The moving rear edge of the drone's left tail panel steers and pitches the aircraft. Measure along the hinge line from the control horn, outboard positive.

The panel is 11 mm thick at the hinge line near the root and 8 mm at the outer end, with the hinge at mid-thickness. Its bay runs from the fuselage's side at −40 mm to +212 mm, where the fixed tip reaches 29 mm behind the hinge. Three pinned hinges sit at −17, 90 and 190 mm, with 2.5 mm shanks that end 16 mm behind the line. The horn's foot and its backplate are 18 × 18 mm, from 5 to 23 mm behind the line, and are screwed together through your piece at ±5.5 mm, 14 mm behind it. The horn hangs from the underside, and round the screws two 4.6 mm bosses on the backplate reach down to its foot.

Travel is 20° each way. Air load is 0.05 N m, but a stalled servo can put 0.37 N m into the horn. 3,000 a year.

At 11 mm thick and less, hollowing would save little, so this is a solid moulding in bead foam. It carries on the panel's section to a 3 mm blunt trailing edge, which foam can fill and hands don't chip.

It is 241 mm long, with 1 mm of gap at the outer end, and tapers from about 44 to 29 mm behind the hinge. The nose is bevelled at 28° above and below, so 20° of travel leaves room to spare.

Notches 5 mm wide clear the hinges' knuckles, and 2.6 mm holes take their shanks with glue.

The servo's 0.37 N m would tear a horn glued to one face. Pockets on both faces therefore seat foot and backplate, with 6.4 mm of foam between them. Two 4.8 mm holes let the backplate's bosses through, so the screws tighten on plastic and don't crush the foam.

The model, in build123d:

```python
"""Left ruddervator, in the tail panel's frame: x is the span from the aircraft's centre plane, y runs aft, z up from mid-thickness.

The horn sits at (100, 980) on the hinge line, which is swept aft by 15 degrees.
"""

import math
from functools import cache
from build123d import *

GLUE = 0.1  # bond line
DRAFT = 1  # degrees, in foam pockets
TRAILING_EDGE = 3
TAIL_START, TAIL_KNEE, TAIL_SPAN, TAIL_NOSE, TAIL_END = 45, 270, 340, 843, 1012
TAIL_THICK = 0.095
TAIL_SWEEP = 26
TAIL_END_SWEEP = 11.5
TAIL_TIP_CHORD = 24
TAIL_HORN, HINGE_SWEEP = (100, 980), 15
RUDDER_X, RUDDER_HINGES = (-31, 212), (-17, 90, 190)  # along the hinge from the horn
HINGE_GAP, HINGE_BEVEL, HINGE_NOTCH = 1, 28, (5, 4.2)
HINGE_SHANK = 2.5
HINGE_LENGTH = 16
HORN_FOOT = (18, 1.6)
HORN_SEAT = -3.4
HORN_Y = (5, 23)
BACKPLATE_SEAT, BACKPLATE_BOSS, HORN_SCREWS = 3, 4.6, [(5.5, 14), (-5.5, 14)]  # foot and backplate are screwed together through the surface


def tan(degrees):
    return math.tan(math.radians(degrees))


def block(xs, ys, zs):
    low = [min(v) for v in (xs, ys, zs)]
    return Solid.make_box(*(max(v) - min(v) for v in (xs, ys, zs)), Plane(low))


def side_prism(outline, x0, x1):
    """An outline of (y, z) points drawn along x."""
    return Solid.extrude(Face(Wire.make_polygon([(x0, y, z) for y, z in outline])), (x1 - x0, 0, 0))


def rod(d, start, way, length):
    return Solid.make_cylinder(d / 2, length, Plane(start, z_dir=way))


def panel(xs, ys, radius=0):
    """A rectangle between those limits, as a sketch."""
    with BuildSketch() as sketch:
        with Locations((sum(xs) / 2, sum(ys) / 2)):
            Rectangle(abs(xs[1] - xs[0]), abs(ys[1] - ys[0]))
        if radius:
            fillet(sketch.vertices(), radius)
    return sketch.sketch


def grown(limits, by):
    return limits[0] - by, limits[1] + by


def about(centre, size):
    return centre - size / 2, centre + size / 2


def surface_outline(x0, x1):
    """All that may belong to a control surface: behind the bevelled nose, between its ends."""
    nose, run = HINGE_GAP / 2, 30 * tan(HINGE_BEVEL)
    return side_prism([(nose, -1), (nose + run, -31), (120, -31), (120, 31), (nose + run, 31), (nose, 1)], x0, x1)


def hinge_notches(xs):
    return [block(about(x, HINGE_NOTCH[0]), about(0, 2 * HINGE_NOTCH[1]), (-31, 31)) for x in xs]


def hinge_holes(xs, way):
    return [rod(HINGE_SHANK + GLUE, (x, 0, 0), (0, way, 0), HINGE_LENGTH + 0.5) for x in xs]


def plate_pocket(seat, way):
    """For the horn's foot or its backplate."""
    with BuildPart() as part:
        with BuildSketch(Plane.XY.offset(seat)):
            add(panel(about(0, HORN_FOOT[0] + 2 * GLUE), grown(HORN_Y, GLUE)))
        extrude(amount=8 * way, taper=-DRAFT)
    return part.part


def horn_pocket():
    return plate_pocket(HORN_SEAT, -1) + [rod(BACKPLATE_BOSS + 2 * GLUE, (x, y, HORN_SEAT), (0, 0, 1), BACKPLATE_SEAT - HORN_SEAT) for x, y in HORN_SCREWS]


def surface_outside(skin, hinge, ends, pins):
    with BuildPart() as part:
        add(skin)
        add(hinge * surface_outline(*grown(ends, -HINGE_GAP)), mode=Mode.INTERSECT)
        add([hinge * cut for cut in (*hinge_notches(pins), plate_pocket(BACKPLATE_SEAT, 1))], mode=Mode.SUBTRACT)
    return part.part


def control_surface(skin, hinge, ends, pins):
    with BuildPart() as part:
        add(surface_outside(skin, hinge, ends, pins))
        add([hinge * cut for cut in (horn_pocket(), *hinge_holes(pins, 1))], mode=Mode.SUBTRACT)
    return part.part


RUDDER_HINGE = Pos(*TAIL_HORN) * Rot(0, 0, HINGE_SWEEP)


def tail_section(s):
    """A symmetric four-digit NACA section with a blunt trailing edge."""
    nose, tail = TAIL_NOSE + (s - TAIL_START) * tan(TAIL_SWEEP), TAIL_END + (s - TAIL_START) * tan(TAIL_END_SWEEP)
    nose += (tail - nose - TAIL_TIP_CHORD) * (max(s - TAIL_KNEE, 0) / (TAIL_SPAN - TAIL_KNEE)) ** 3  # the raked tip
    chord, roots = tail - nose, [k / 7 for k in range(-7, 8)]
    half = lambda t: 5 * TAIL_THICK * chord * (0.2969 * math.sqrt(t) - 0.126 * t - 0.3516 * t ** 2 + 0.2843 * t ** 3 - 0.1036 * t ** 4) + TRAILING_EDGE / 2 * t ** 0.7
    points = [Vector(s, nose + chord * r * r, math.copysign(half(r * r), r)) for r in roots]
    return Wire([Edge.make_spline(points, parameters=roots), Edge.make_line(points[-1], points[0])])


@cache
def tail_skin():
    with BuildPart() as part:
        add(Solid.make_loft([tail_section(s) for s in (TAIL_START, TAIL_KNEE)], ruled=True))
        add(Solid.make_loft([tail_section(TAIL_KNEE + (TAIL_SPAN - TAIL_KNEE) * k / 7) for k in range(8)]))
    return part.part


@cache
def make_left_ruddervator():
    return control_surface(tail_skin(), RUDDER_HINGE, RUDDER_X, RUDDER_HINGES)


result = make_left_ruddervator()
```
